Three of these pass the torque from a spindle to the faceplate of a welding turntable. The faceplate carries welding current, and none may reach the spindle.

- Datum: the top of the spindle's flange. The flange is 10 mm thick with three through holes of 8 mm, equally spaced on a 90 mm circle.
- An insulating disc lies from 0 to 3 mm above it, with 10 mm holes.
- The steel faceplate lies from 3 to 15 mm, also with 10 mm through holes. It is lowered on from above and must come off again. Nothing may stand out of its face.
- Torque: 60 N m at peak, in both directions. Screws elsewhere hold the plate down.
- Spatter and warm work above.
- 1,200 a year.

The pin has to insulate and carry load at once, so it is turned from phenolic laminate, which also stands warmth better than common plastics.

Each pin takes 60 / (3 x 0.045) = 444 N if they share evenly. The force acts about 5 mm above the flange, so the root sees 2.2 N m and 43 MPa, against roughly 100 MPa for the laminate in bending. One pin alone would not hold the peak, so the hole patterns must match well, and the joint needs a torque test.

The 8.05 mm shank is pressed 8 mm deep into the flange with 0.05 mm of grip, and stays there when the plate comes off. The 9.8 mm head stops on the flange and slides into the plate with 0.2 mm of play. It ends 8 mm up, 5 mm inside the plate and 7 mm below its face, with a 1 mm chamfer to lead the plate on.

The part in CadQuery (millimetres):

```python
"""Drive pin. z = 0 lies on the spindle's flange."""

import cadquery as cq

HUB_HOLE_D = 10
INSULATOR_PLAY = 0.2
DRIVE_PIN_H = 8
DRIVE_PIN_SEAT = 8
DRIVE_PIN_GRIP = 0.05

shank, head = DRIVE_PIN_SEAT + DRIVE_PIN_GRIP, HUB_HOLE_D - INSULATOR_PLAY

pin = cq.Workplane("XY").circle(head / 2).extrude(DRIVE_PIN_H).faces(">Z").edges().chamfer(1)
pin = pin.union(
    cq.Workplane("XY").circle(shank / 2).extrude(-DRIVE_PIN_H).faces("<Z").edges().chamfer(0.5)
)

result = pin
```
